- Lower body of a folding toy quadcopter: holds the battery, closes four arm hinges, stands the tail on the floor. 200,000 a year; no side cores.
- Datum: floor under the centreline, z up, nose toward -y, mm.
- Top shell: 4.2 mm hinge pins at (±22.7, -19.1), ending at z 35.15, and (±23.1, 48.2), ending at z 9.95, each bored for a 1.7 mm screw from below. Two nose posts at (±19.2, -41.2), ending at z 44.7, take the same screw.
- Arm roots turn 112° on the pins, undersides at z 36.5 and 11.3. Each hinge brings 46 N mm; children push the front arms past open, and the rear arms past both ends.
- Battery: 28 wide, y 12.8 to 66.2, z 17 to 31, slides out aft. Its latch has two barbs, at x ±8.5 to ±10.8, which reach down to z 16 and end at y 64.6; the chassis must catch them, and let a thumb press the latch up from below. Loose motor leads rise beside it at y 33 to 43.
- Two battery contacts sit at (±5, 0.5), z 19.2, each pushed forward with 1.6 N.
- Camera tray hangs from (±13, -16) and (±13, 1) at z 7.5. Plugs are fitted from below.
- Light board, 22 wide and 0.6 thick, stands upright in the nose at y -56.6 to -56, from z 38.2 up.

Everything here faces up or down, so an ABS moulding drawn vertically does it without side cores: the cavity forms belly and feet, the core the battery bay. The skin is 1.15 mm.

Each hinge pin ends in a 4.35 mm socket, 1.3 mm deep, in a 6.8 mm boss. One millimetre of plastic stays between pin and screw head, so the screw clamps. A buttress and a post stop each rear arm when open and when folded; the front arms open against the ends of their slots.

The battery runs on ribs that end 0.1 mm under it, and stops against two more at its front. The latch's barbs hook inside the rear wall, which ends at z 16.8 there, so they overlap it by 0.8 mm; a notch 17 mm wide between them lets the thumb in. A wall on each side, 9 mm long and up to z 29, holds the motor leads off; it splays by 1 mm to lead the pack in. A cheek beside each contact keeps it from turning on its screw and runs on to the battery stop, so the leaf's push doesn't twist the floor. Windows in that floor let the plugs through. Two feet reach down from the belly at z 8.5.

The model, in CadQuery:

```python
"""Chassis."""

import math
import cadquery as cq

RIB = 1.05
DRAFT = 1.0
HULL_WALL = 1.15
BODY_RIB = 1.2
BODY_SCREW = dict(d=1.7, length=5, pilot=1.35, clear=1.9, bore=3.7, boss=3.6)
SMALL_SCREW = dict(d=1.4, length=5, pilot=1.1, clear=1.6, bore=3.1, boss=3.1)
SHORT_SCREW = dict(SMALL_SCREW, length=4)
FRONT_ROTOR, FRONT_SWEEP, FRONT_BELLY = (95.3, -55.3), -23, 33.6
REAR_ROTOR, REAR_SWEEP, REAR_BELLY = (90.7, 93.0), 30, 8.4
ARM_LENGTH, PIVOT_OFFSET, FOLD = 81, 5, 112
ARM_HALF = 5.2
NECK_LOW = 2.9
HEEL = -76
KNUCKLE_R, PIN_D, PIN_SINK, HINGE_PLAY, HINGE_BOSS = 6, 4.2, 1.3, 0.2, 6.8
RIM_Z = 44.7
WAIST_Z = 31.7
SKIRT_Z = 20.3
SHELF_Z = 32.5
WING_BLEND = 7
NOSE_LOW = [(0, -67.4, 100), (14.3, -66.3, 6), (29.9, -33.2, 8), (32.1, -13.3, 2), (19.4, -2.5, WING_BLEND), (18.7, 3, 0), (10, 3.5, 0)]
BULGE = [(14, 30, 0), (28.9, 39.2, 2), (28.9, 56.6, 4), (23.6, 61.9, 14), (15.6, 65, 0)]
BAND_RIM = [(0, -68.9, 120), (20.8, -67.2, 7.5), (29.9, -33.2, 0)]
NOSE_SCREW = (19.2, -41.2)
GRIP_HALF = 8.5
GRIP_FRONT = 57
KEEL = [(18.7, -31, 4), (18.7, 28, 150), (15.8, 65.6, 1.5)]
BELLY_Z, REAR_SHELF_Z, FLOOR_Z, NOTCH_Z, CHIN_Z, TRAY_END = 8.5, 9.4, 15.3, 19.3, 36.6, 20.4
CHIN_PAD, CHIN_PAD_Z, CHIN_TEETH, CHIN_PITCH = [(0, -63, 60), (16, -61, 4), (17, -28, 0)], 36.1, 16, 1.85
FLOOR_WINDOWS = [(11, -28.6, -2.6), (16, -12.8, -2.2), (16, -28.6, -19.2), (8.4, 4, 18), (15.5, 4.2, 10)]  # half width, from, to
RAIL_X, RAILS, BELLY_VENTS, CHIN_VENTS = 12, [(11.5, 15), (42, 66)], range(26, 54, 4), range(-49, -35, 4)
INLET_HALF, INLET_TOP = 11, 30.5
BAY_WALL, BAY_WALL_TOP = [(0.2, 33.5), (1.2, 42.5)], 29  # gap to the bay and station at each end of the wall beside the battery
FOOT = (15.2, 51.3, 2.4, 10.4)
TRAY_SCREWS, TRAY_SEAT, TRAY_BOSS = [(s * 13, y) for s in (-1, 1) for y in (-16, 1)], 6.3, 7.5
PACK_HALF = 14
PACK_FRONT = 12.8
PACK_LOW = 17
PACK_SEAM = 24
PACK_TOP = 31
PACK_PLAY = 0.2
PACK_KEY = 2.2
PACK_STOP_X, PACK_STOP_Y = 11, PACK_FRONT - 0.15
CONTACT_X = 5
CONTACT_Y = PACK_FRONT - 12.3
CONTACT_Z = 19.2
CONTACT_WIDTH = 3.6
CONTACT_THICK = 0.3
LIGHT_BOARD = (22, 13.6, 0.6)
LIGHT_Y = -56
LIGHT_FOOT = 38.2


def slope(height, angle=DRAFT):
    return abs(height) * math.tan(math.radians(angle))


def polar(radius, angle, about=(0, 0)):
    return about[0] + radius * math.cos(math.radians(angle)), about[1] + radius * math.sin(math.radians(angle))


def both(half):
    return [*half, *[(-p[0], *p[1:]) for p in reversed(half) if p[0]]]


def oblong(x0, y0, x1, y1, r=0):
    (x0, x1), (y0, y1) = sorted((x0, x1)), sorted((y0, y1))
    return [(x0, y0, r), (x1, y0, r), (x1, y1, r), (x0, y1, r)]


def inset(outline, by):
    """The outline with its sides moved inward, by one distance."""
    corners, moved = [cq.Vector(*p[:2]) for p in outline], []
    for k, here in enumerate(corners):
        a, b = (here - corners[k - 1]).normalized(), (corners[(k + 1) % len(corners)] - here).normalized()
        turn = a.cross(b).z
        point = here + (b - a) * (by / turn)
        r = outline[k][2] if len(outline[k]) > 2 else 0
        moved.append((point.x, point.y, r and max(r - math.copysign(1, turn) * by, 0.2)))
    return moved


def contour(outline, z=0, plane="XY"):
    """The outline as a wire with its corners rounded."""
    corners = [cq.Vector(*p[:2]) for p in outline]
    path = cq.Workplane(plane).workplane(offset=z)
    for k, here in enumerate(corners):
        r = outline[k][2] if len(outline[k]) > 2 else 0
        a, b = (corners[k - 1] - here).normalized(), (corners[(k + 1) % len(corners)] - here).normalized()
        half = a.getAngle(b) / 2
        start = here + a * (r / math.tan(half)) if r else here
        path = path.lineTo(start.x, start.y) if k else path.moveTo(start.x, start.y)
        if r:
            path = path.threePointArc(here + (a + b).normalized() * (r / math.sin(half) - r), here + b * (r / math.tan(half)))
    return path.close()


def prism(outline, z0, z1, draft=0, plane="XY"):
    """The outline at z0 drawn out to z1; it narrows on the way by the draft angle, or widens if that is negative."""
    base = contour(outline, z0, plane)
    if not draft:
        return base.extrude(z1 - z0)
    end = contour(inset(outline, slope(z1 - z0, draft)), z1, plane)
    return cq.Workplane(obj=cq.Solid.makeLoft([base.val(), end.val()], True))


def across(profile, half=70):
    """A side profile (y, z) drawn out across the aircraft."""
    return prism(profile, -half, half, plane="YZ")


def lengthwise(profile, y0=-100, y1=100):
    """A front profile (x, z) drawn out along y."""
    return prism(profile, -y1, -y0, plane="XZ")


def block(x0, y0, z0, x1, y1, z1):
    return prism(oblong(x0, y0, x1, y1), z0, z1)


def rib(x0, y0, x1, y1, tip, root):
    """A rib with this outline at its tip, which thickens toward its root."""
    return prism(oblong(x0, y0, x1, y1), tip, root, -0.6)


def post(at, d, z0, z1, draft=0):
    """A round post of diameter d at z0; it narrows toward z1 by the draft angle, or widens if that is negative."""
    (low, r0), (high, r1) = sorted([(z0, d / 2), (z1, d / 2 - slope(z1 - z0, draft))])
    base = cq.Vector(*at, low)
    return cq.Workplane(obj=cq.Solid.makeCone(r0, r1, high - low, base) if draft else cq.Solid.makeCylinder(r0, high - low, base))


def lead_in(at, d, z, way, size=0.3):
    """The chamfer at the mouth of a hole that runs from z the given way."""
    return post(at, d + 2 * size + 0.2, z - way * 0.1, z + way * (size + 0.05), 45)


def pilot(screw, at, face, seat):
    """The pilot hole that starts at face, for a screw whose head bears at seat."""
    way = math.copysign(1, face - seat)
    return post(at, screw["pilot"], face - way * 0.1, seat + way * (screw["length"] + 0.7))


def counterbore(screw, at, outside, seat, face):
    way = math.copysign(1, face - seat)
    return [post(at, screw["bore"], seat, outside - way, -0.6), post(at, screw["clear"], seat - way * 0.1, face + way * 0.1)]


def well(screw, at, outside, face, wall=RIB):
    """The tube round a counterbore."""
    return post(at, screw["bore"] + 2 * wall, face, outside, -0.6)


def pair(solid):
    return [solid, solid.mirror("YZ")]


def together(parts):
    """The parts side by side on one workplane."""
    held = cq.Workplane()
    for part in parts:
        held = held.add(part)
    return held


ARMS = {
    "front left": (cq.Location((*FRONT_ROTOR, FRONT_BELLY), (0, 0, FRONT_SWEEP)), 1),
    "rear left": (cq.Location((*REAR_ROTOR, REAR_BELLY), (0, 0, REAR_SWEEP)), -1),
}
PIVOT = (-ARM_LENGTH, PIVOT_OFFSET)


def on_arm(name, x, y, z=0):
    """A point of the clockwise arm, as it lies on the named arm."""
    place, hand = ARMS[name]
    return (place * cq.Location((x, hand * y, z))).toTuple()[0]


FRONT_HINGE, REAR_HINGE = on_arm("front left", *PIVOT)[:2], on_arm("rear left", *PIVOT)[:2]
HINGES = [((s * x, y), belly) for (x, y), belly in ((FRONT_HINGE, FRONT_BELLY), (REAR_HINGE, REAR_BELLY)) for s in (1, -1)]
THRUST = NECK_LOW - 0.05
HINGE_SEAT = THRUST - PIN_SINK - 1
HEEL_FACES = math.degrees(math.atan2(-ARM_HALF - PIVOT[1], HEEL - PIVOT[0]) - math.acos((KNUCKLE_R - 0.1) / math.hypot(HEEL - PIVOT[0], ARM_HALF + PIVOT[1])))


def on_knuckle(outline, angle):
    """An outline (outward, along the rim, corner radius) laid at this angle about the pivot of the clockwise arm."""
    return [(*polar(v, angle + 90, polar(u, angle, PIVOT)), r) for u, v, r in outline]


def laid_on(name, outline):
    """An outline drawn on the clockwise arm, as it lies on the named arm."""
    return [(*on_arm(name, x, y)[:2], r) for x, y, r in outline][::ARMS[name][1]]


SEAM = [(-9, RIM_Z), (-8.8, FRONT_BELLY + NECK_LOW - HINGE_PLAY), (-2.4, FRONT_BELLY + NECK_LOW - HINGE_PLAY), (-2.1, WAIST_Z), (25.2, WAIST_Z), (27.8, SKIRT_Z), (90, SKIRT_Z)]


def arm_slots(name, z0, z1):
    """What the neck of an arm sweeps, from stop to stop."""
    half, gap = ARM_HALF - slope(NECK_LOW), 0.03
    folded = lambda x, y: polar(math.hypot(x, y), FOLD + math.degrees(math.atan2(y, x)))
    sweep = [(3, -PIVOT_OFFSET - half - gap), (26, -PIVOT_OFFSET - half - gap), polar(34, FOLD / 2), folded(26, half - PIVOT_OFFSET + gap), folded(3, half - PIVOT_OFFSET + gap), (0, 0)]
    outline = [on_arm(name, PIVOT[0] + x, PIVOT[1] + y)[:2] for x, y in sweep][::ARMS[name][1]]
    return pair(prism(outline, z0, z1, -0.6))


def bay_mouth(z0, z1):
    return prism(oblong(-PACK_HALF - PACK_PLAY, 61, PACK_HALF + PACK_PLAY, 90), z0, z1, -0.6).intersect(under_pack_key(-PACK_PLAY))


def under_pack_key(by=0):
    """All that lies under the two bevels along the battery's top, which let it into its bay one way up only"""
    reach = PACK_HALF + PACK_TOP - PACK_KEY - by * math.sqrt(2)
    return lengthwise([(-reach, 0), (reach, 0), (0, reach)])


def hull_form(wall=0):
    """The body of the chassis, wall under its skin: keel, chin and the shelves under the hinges."""
    underside = [(-40, NOTCH_Z), (-23.4, NOTCH_Z), (-22, FLOOR_Z), (TRAY_END, FLOOR_Z), (TRAY_END + 0.2, BELLY_Z), (80, BELLY_Z), (80, 50), (-40, 50)]
    rim = both([*BAND_RIM[:2], (*BAND_RIM[2][:2], 8), *NOSE_LOW[3:]])
    chin = [(-75, 41.9), (-60.5, CHIN_Z), (-37, CHIN_Z), (-31.5, SHELF_Z), (10, SHELF_Z), (10, 52), (-75, 52)]
    return (
        prism(inset(both(KEEL), wall + slope(1, 2)), BELLY_Z - 1, 46, -2).intersect(across(inset(underside, wall)))
        .union(prism(inset(rim, wall - slope(2, 2)), RIM_Z + 2, 30, 2).intersect(across(inset(chin, wall))))
        .union(prism(inset(both(CHIN_PAD), wall), CHIN_PAD_Z + wall, 40, -20))
        .union(prism(inset(both(BULGE), wall - slope(2)), SKIRT_Z + 2, REAR_SHELF_Z + wall, DRAFT))
    )


def over_chassis():
    return across([(-90, 70), (-90, RIM_Z), *SEAM, (90, 70)])


def chassis_openings():
    step = prism(oblong(-16, 15, 16, 23, 1.5), BELLY_Z + HULL_WALL + 0.3, NOTCH_Z, -DRAFT)  # open to the camera tray
    thumb = prism(oblong(-GRIP_HALF, GRIP_FRONT, GRIP_HALF, 80, 2.5), BELLY_Z - 2, PACK_LOW, -DRAFT)
    return [step, thumb, over_chassis(), bay_mouth(PACK_LOW - PACK_PLAY, 30), *arm_slots("rear left", REAR_BELLY + NECK_LOW - HINGE_PLAY, 30),
            *arm_slots("front left", FRONT_BELLY + NECK_LOW - HINGE_PLAY, 50), block(-40, -20, FRONT_BELLY + NECK_LOW - HINGE_PLAY, 40, -5, 50)]


def air_inlet():
    """A notch in the keel's front wall, behind the camera"""
    return prism(oblong(-INLET_HALF, KEEL[0][1] - 2, INLET_HALF, KEEL[0][1] + 3), INLET_TOP, NOTCH_Z - 1, -DRAFT)


CHASSIS_SCREWS = [(at, belly + SHELF_Z - FRONT_BELLY, belly + HINGE_SEAT, belly + THRUST) for at, belly in HINGES]
CHASSIS_SCREWS += [((s * NOSE_SCREW[0], NOSE_SCREW[1]), CHIN_Z, RIM_Z - 1.5, RIM_Z) for s in (1, -1)]

chassis = hull_form().cut(together([hull_form(HULL_WALL), *chassis_openings()]))
for k in range(CHIN_TEETH):
    x = (k - (CHIN_TEETH - 1) / 2) * CHIN_PITCH
    front = CHIN_PAD[0][1] - 0.5 + (CHIN_PAD[1][1] - CHIN_PAD[0][1]) * (x / CHIN_PAD[1][0]) ** 2
    tooth = prism(oblong(x - 0.45, front, x + 0.45, front + 1.5), CHIN_PAD_Z + 0.1, 38.6, -3)
    toe = across([(front - 1.2, 38.6), (front, CHIN_PAD_Z + 0.1), (front + 0.5, 38.6)], 0.44).translate((x, 0, 0))
    chassis = chassis.union(tooth.union(toe))
x, y, width, length = FOOT
foot = prism(oblong(x - width / 2, y - length / 2, x + width / 2, y + length / 2, 0.8), BELLY_Z + 0.5, 0, 2).intersect(
    across(oblong(y - length / 2 + 0.3, 0, y + length / 2 - 0.3, 20, 1.2)).union(block(-30, 0, 2, 30, 80, 20)))
chassis = chassis.union(together(pair(foot)))

# bosses, collars round the rear screws' heads, the tray's posts, battery bay and the slots of the light board
side, rail = PACK_HALF + PACK_PLAY, PACK_LOW - 0.1
inside = [post(at, HINGE_BOSS, top, outside, -DRAFT) for at, outside, _, top in CHASSIS_SCREWS[:4]]
chassis = chassis.union(together([post(at, HINGE_BOSS - 0.7, outside, REAR_SHELF_Z + 0.5, -DRAFT) for at, outside, _, _ in CHASSIS_SCREWS[2:4]]))
inside += [well(BODY_SCREW, at, outside, top, wall=HULL_WALL) for at, outside, _, top in CHASSIS_SCREWS[4:]]
chassis = chassis.union(together([post(at, SMALL_SCREW["boss"], TRAY_BOSS, FLOOR_Z + 0.3, -0.6) for at in TRAY_SCREWS]))
# a cheek keeps each contact from turning on its screw, and runs on to the battery's stop, so that the leaf doesn't twist the floor
cheek, end = CONTACT_X + CONTACT_WIDTH / 2 + 0.1, PACK_STOP_Y - BODY_RIB / 2
stay = [(cheek, CONTACT_Y - 1.8), (cheek + BODY_RIB, CONTACT_Y - 1.8), (cheek + BODY_RIB, CONTACT_Y + 1.55), (PACK_STOP_X + 1.3, end), (PACK_STOP_X, end), (cheek, CONTACT_Y + 1.8)]
inside += [*pair(post((CONTACT_X, CONTACT_Y), 3.9, CONTACT_Z, FLOOR_Z, -DRAFT)), *pair(prism(stay, CONTACT_Z + 0.8, FLOOR_Z, -0.6))]
ramp = across([(RAILS[0][1] - 2, rail + 0.1), (RAILS[0][1] + 0.5, rail - 0.9), (RAILS[0][1] + 0.5, rail + 0.1)])
inside += [s for y0, y1 in RAILS for s in pair(rib(RAIL_X, y0, RAIL_X + BODY_RIB, y1, rail, BELLY_Z).cut(ramp))]
inside += pair(rib(PACK_STOP_X, PACK_STOP_Y - BODY_RIB, 19.5, PACK_STOP_Y, PACK_SEAM, FLOOR_Z))
inside += pair(prism([(side + 0.15, 22), (19.5, 28), (19.5, 30), (side + 0.15, 24)], PACK_LOW + 3, BELLY_Z, -0.6))  # they funnel the battery in
# on each side a wall keeps the slack of the motor leads out of the battery's way; it is splayed to lead the battery in
bay_wall = [*[(side + gap + RIB, y) for gap, y in BAY_WALL], *[(side + gap, y) for gap, y in BAY_WALL[::-1]]]
wall_foot = block(side + RIB + 0.1, BAY_WALL[0][1], BELLY_Z, KEEL[1][0], BAY_WALL[1][1], REAR_SHELF_Z + HULL_WALL)  # it runs into the hinge's shelf
inside += [*pair(prism(bay_wall, BAY_WALL_TOP, BELLY_Z, -0.6)), *pair(wall_foot)]
# the rear arms stop against a buttress when open, and against a post at the end of the slot when folded
heel, high = KNUCKLE_R - 0.1 - slope(NECK_LOW), REAR_BELLY + NECK_LOW + 4.5
buttress = lambda by: laid_on("rear left", on_knuckle(inset(oblong(heel, 7.4, heel + 4.4, 11.8), by), HEEL_FACES))
inside += pair(prism(buttress(0), BELLY_Z, high, 0.6).cut(prism(buttress(BODY_RIB), BELLY_Z + 2.5, high + 1, -0.6)))
inside += pair(prism(laid_on("rear left", on_knuckle(oblong(9.4, ARM_HALF - PIVOT_OFFSET, 11.4, 2.4), FOLD)), BELLY_Z, high, 0.6))
half, thick = LIGHT_BOARD[0] / 2, LIGHT_BOARD[2]
inside += pair(prism(oblong(half - 1.2, LIGHT_Y - thick - 1.35, half + 1.35, LIGHT_Y + 1.35), 41, CHIN_PAD_Z, -0.6))
core = hull_form(HULL_WALL / 2)
chassis = chassis.union(together([solid.intersect(core) for solid in inside]))
# tabs that line the top shell's skirt up
chassis = chassis.union(together(pair(rib(17.1, 7, 18.4, 9, WAIST_Z + 1.5, FLOOR_Z + 0.5))))

holes = [s for at, outside, seat, top in CHASSIS_SCREWS for s in counterbore(BODY_SCREW, at, outside, seat, top)]
holes += [s for at, belly in HINGES for s in (post(at, PIN_D + 0.15, belly + THRUST - PIN_SINK, belly + THRUST + 1), lead_in(at, PIN_D + 0.15, belly + THRUST, -1))]
holes += [pilot(SHORT_SCREW, at, TRAY_BOSS, TRAY_SEAT) for at in TRAY_SCREWS]
holes += pair(pilot(SHORT_SCREW, (CONTACT_X, CONTACT_Y), CONTACT_Z, CONTACT_Z + CONTACT_THICK))
holes += [block(-half - 0.1, LIGHT_Y - thick - 0.1, LIGHT_FOOT, half + 0.1, LIGHT_Y + 0.1, 42)]
bridges = together(pair(prism(inset(stay, -0.15), FLOOR_Z - 2, NOTCH_Z + 3)))
holes += [prism(oblong(-reach, y0, reach, y1, 1.5), FLOOR_Z - 1, NOTCH_Z + 2).cut(bridges) for reach, y0, y1 in FLOOR_WINDOWS]
# slots under the chin and the battery let cooling air through and save weight
holes += [prism(oblong(-11.3, y - 1.35, 11.3, y + 1.35, 1), BELLY_Z - 1, BELLY_Z + 2) for y in BELLY_VENTS]
holes += [prism(oblong(-14.5, y - 1.4, 14.5, y + 1.4, 1), CHIN_PAD_Z - 1, CHIN_PAD_Z + 2) for y in CHIN_VENTS]
holes += [prism(oblong(2.4 - half, LIGHT_Y - 3, half - 2.4, LIGHT_Y + 4.3, 1), CHIN_PAD_Z - 1, CHIN_PAD_Z + 2)]
holes += [*pair(prism(oblong(18.2, -57, 20.7, -46, 1), CHIN_Z - 1, CHIN_Z + 2)), air_inlet()]

result = chassis.cut(together(holes))
```
